- The part closes one end of a long welded box beam that carries the slide of a milling machine.
- Inside the box: 420 mm between front and rear plates, 860 mm between bottom and top plates.
- The beam rests on a column just inboard of this end, and up to 10 kN·m of twist passes into the column there.
- No cable or hose leaves the beam here.
- Fine dust from foam and laminate must stay out.
- The beam is stress relieved after welding, and its rear plate goes on last.
- Needed: 24 a year, one at each end.

Near a support, twist tries to push a box out of square. An end plate that fills the box prevents that, and with no opening it also keeps the dust out. Its rear edge only meets the rear plate, so that joint needs sealant.

The plate is 420 x 860 mm, the full inside of the box, in 12 mm S355. The shear in it is small: 10×10⁶ N·mm / (2 x 420 x 860) = 14 N/mm, or 1.2 MPa. The thickness is there to keep a large flat panel stiff, not for strength.

Since the rear plate closes the box last, this one is a plain rectangle that slides in from behind and is welded to front, top and bottom. It is laser cut, with no holes and no machining.

The part in CadQuery (millimetres):

```python
"""Beam end."""

import cadquery as cq

PLATE = 25
BEAM_Y = (4, 464)
BEAM_Z = (2140, 3045)
BACK_T = 15
BOTTOM_T = 20
RIB_T = 12


def size(span):
    return span[1] - span[0]


BEAM_IN = (BEAM_Y[0] + PLATE, BEAM_Y[1] - BACK_T)
RIB_H = size(BEAM_Z) - BOTTOM_T - PLATE

result = cq.Workplane("XY").box(size(BEAM_IN), RIB_H, RIB_T)
```
